A small 6 V motor drives a reduction gearbox, and this is the first gear on its shaft. It turns at up to 15,700 rpm and passes 3.6 N mm at stall.

Measure from the motor's front face. The shaft is 1.0 mm in diameter, with a straight knurl raised to 1.08 mm between 1.7 and 3.2 mm. The mating wheel has 36 teeth, module 0.3, 20 deg pressure angle and profile shift -0.4. It lies between 2.0 and 3.0 mm, with its axis 6.6 mm away; the ratio is 4.5.

The gear turns in a chamber 3.6 mm across that ends at 3.4 mm. It enters together with the motor through a 4.0 mm hole. Grease lubricated, 0 to 50 °C. We need 30,000 a year.

The ratio and the centre distance fix 8 teeth at module 0.3. So few teeth would be badly undercut, so the profile is shifted by +0.4, matching the wheel's -0.4 and keeping the 6.6 mm centres. The tips are topped by 0.03 mm on diameter to leave them a land. That makes the gear 3.2 mm across, with 0.2 mm of room all round in the chamber.

The tooth force is only 3.6 / 1.2 = 3 N, so free-cutting brass C360 is enough. It is turned from bar, drilled and hobbed.

The bore is a plain 1.0 mm and the motor's knurl bites into it, so no key or adhesive is needed. There is 0.44 mm of brass between bore and tooth root. A chamfer at the entry end starts it on the knurl. At 1.5 mm long, the pinion overlaps the 1.0 mm wheel by 0.3 mm below and 0.2 mm above.

CAD program (FreeCAD, mm):

```python
"""Motor pinion. z = 0 is its chamfered end, toward the motor and 1.7 mm from the motor's front face; +z points away from the motor."""

from math import acos, cos, pi, radians, sin, tan

import FreeCAD as App
import Part
from FreeCAD import Vector

PRESSURE_ANGLE, SHIFT, BACKLASH = 20, 0.4, 0.1  # pinions +SHIFT, wheels -SHIFT; backlash in modules, off wheels only, so not used here (the mating wheel has 0.15)
TOPPING = 0.1  # in modules, off the pinions' diameter: it leaves their tips a land
FINE_M = 0.3
MOTOR_TEETH = 8
MOTOR_PINION_L = 1.5
EDGE = 0.1
MOTOR_SHAFT_D = 1


def polar(r, angle):
    return Vector(r * cos(angle), r * sin(angle), 0)


def tip_d(module, teeth, shift):
    return module * (teeth + 2 + 2 * shift - (TOPPING if shift > 0 else 0))


def gear_outline(module, teeth, shift, backlash=BACKLASH):
    """Involute spur teeth, the first one on +x."""
    pitch_r = module * teeth / 2
    base_r, tip_r = pitch_r * cos(radians(PRESSURE_ANGLE)), tip_d(module, teeth, shift) / 2
    root_r = pitch_r + (shift - 1.25) * module
    thickness = module * (pi / 2 + 2 * shift * tan(radians(PRESSURE_ANGLE)) - (backlash if shift < 0 else 0))

    def involute(r):
        return tan(acos(min(base_r / r, 1))) - acos(min(base_r / r, 1))

    def half(r):
        return thickness / 2 / pitch_r + involute(pitch_r) - involute(r)

    foot_r = max(base_r, root_r)
    flank = (foot_r, (foot_r + tip_r) / 2, tip_r)
    edges = []
    for k in range(teeth):
        a, step = 2 * pi * k / teeth, 2 * pi / teeth
        rising = [polar(r, a - half(r)) for r in flank]
        falling = [polar(r, a + half(r)) for r in reversed(flank)]
        if root_r < foot_r:
            edges.append(Part.LineSegment(polar(root_r, a - half(foot_r)), rising[0]).toShape())
        edges.append(Part.Arc(*rising).toShape())
        edges.append(Part.Arc(rising[-1], polar(tip_r, a), falling[0]).toShape())
        edges.append(Part.Arc(*falling).toShape())
        if root_r < foot_r:
            edges.append(Part.LineSegment(falling[-1], polar(root_r, a + half(foot_r))).toShape())
        edges.append(Part.Arc(polar(root_r, a + half(foot_r)), polar(root_r, a + step / 2), polar(root_r, a + step - half(foot_r))).toShape())
    return Part.Face(Part.Wire(edges))


gear = gear_outline(FINE_M, MOTOR_TEETH, SHIFT).extrude(Vector(0, 0, MOTOR_PINION_L))
gear = gear.cut(Part.makeCylinder(MOTOR_SHAFT_D / 2, MOTOR_PINION_L + 2, Vector(0, 0, -1)))
sink_r = MOTOR_SHAFT_D / 2 + EDGE
gear = gear.cut(Part.makeCone(sink_r, 0, sink_r))

result = gear
Part.show(result)
```
